- Job: holds a cable clamp or a junction box beside the turning turret of a robot arm.
- Heights count from the top of the turret's ring, distances outward from the turning axis. The part's middle line passes the axis 55 mm to one side with the clamp and 35 mm with the box; the screws' distances are measured along it.
- The ring is 215 mm in radius and offers a flat ledge from 156 to 209 mm, with two M6 threads at 182 mm, 32 mm apart.
- The clamp or box sits at height 82 mm and is held by two M6 screws at 268 mm, 60 mm apart, which enter 6 mm or more.
- A fixed sensor bracket passes outside the ring with its top 1 mm below the ledge, so nothing may hang down there.
- Load: the box weighs 1.1 kg; allow 100 N of cable pull in any direction, up to 74 mm above the seat.
- 800 a year, indoors, painted surroundings.

A strip with two bends does this job: a foot on the ledge, an upright just outside the ring, and a shelf at 82 mm. It rises from the ledge and never dips below it, so the sensor bracket passes freely.

I cut it by laser from 6 mm S235, bend it at 8 mm inside radius, then drill and tap it. The thickness comes from the shelf: 6 mm takes a full M6 thread of six turns, so no nuts have to be held from below. The 80 mm width leaves 10 mm from each tapped hole's centre to the edge.

A 100 N pull outward, 156 mm above the ledge, bends the strip with 15.6 N m. Its section modulus is 80 x 6² / 6 = 480 mm³, so the stress is about 33 MPa. The foot is 52 mm long and ends 166 mm from the axis, clear of the ledge's inner end at 156 mm. Its two holes are 6.6 mm.

CAD program (OpenSCAD, mm):

```openscad
// Outrigger. x runs outward along the middle line, from 218 mm past that line's nearest point to the turning axis; z runs up from the ledge.

$fn = 96;
eps = 0.5;

CLEARANCE_M6 = 6.6;
THREAD_M6 = 6;
OUTRIGGER_W = 80;
OUTRIGGER_T = 6;
OUTRIGGER_FOOT = 52;
OUTRIGGER_RISE = 76;
OUTRIGGER_REACH = 100;
OUTRIGGER_HOLES = [[-36, -16], [-36, 16]];
SHELF_HOLES = [[50, -30], [50, 30]];
SHELF_Z = OUTRIGGER_RISE + OUTRIGGER_T;
BEND_R = 8; // inside the bends

// Points of a quarter bend about a centre, from one angle to another.
function arc(centre, r, from, to) =
    let (steps = $fn / 4)
    [for (i = [0 : steps])
        let (a = from + (to - from) * i / steps)
        centre + r * [cos(a), sin(a)]];

// A strip bent square at the foot and at the shelf, drawn in (x, z).
module folded(thickness, width, radius) {
    outer = radius + thickness;
    foot_bend = [-radius, outer];
    shelf_bend = [outer, SHELF_Z - outer];

    rotate([90, 0, 0])
        linear_extrude(width, center = true)
            polygon(concat(
                [[-OUTRIGGER_FOOT, 0]],
                arc(foot_bend, outer, -90, 0),
                arc(shelf_bend, radius, 180, 90),
                [[OUTRIGGER_REACH, SHELF_Z - thickness], [OUTRIGGER_REACH, SHELF_Z]],
                arc(shelf_bend, outer, 90, 180),
                arc(foot_bend, radius, 0, -90),
                [[-OUTRIGGER_FOOT, thickness]]
            ));
}

// Through holes, down from the face at height z.
module drilled(points, d, depth, z) {
    for (p = points)
        translate([p.x, p.y, z - depth - eps])
            cylinder(d = d, h = depth + 2 * eps);
}

difference() {
    folded(OUTRIGGER_T, OUTRIGGER_W, BEND_R);
    drilled(OUTRIGGER_HOLES, CLEARANCE_M6, OUTRIGGER_T, z = OUTRIGGER_T);
    drilled(SHELF_HOLES, THREAD_M6, OUTRIGGER_T, z = SHELF_Z); // tapped M6
}
```
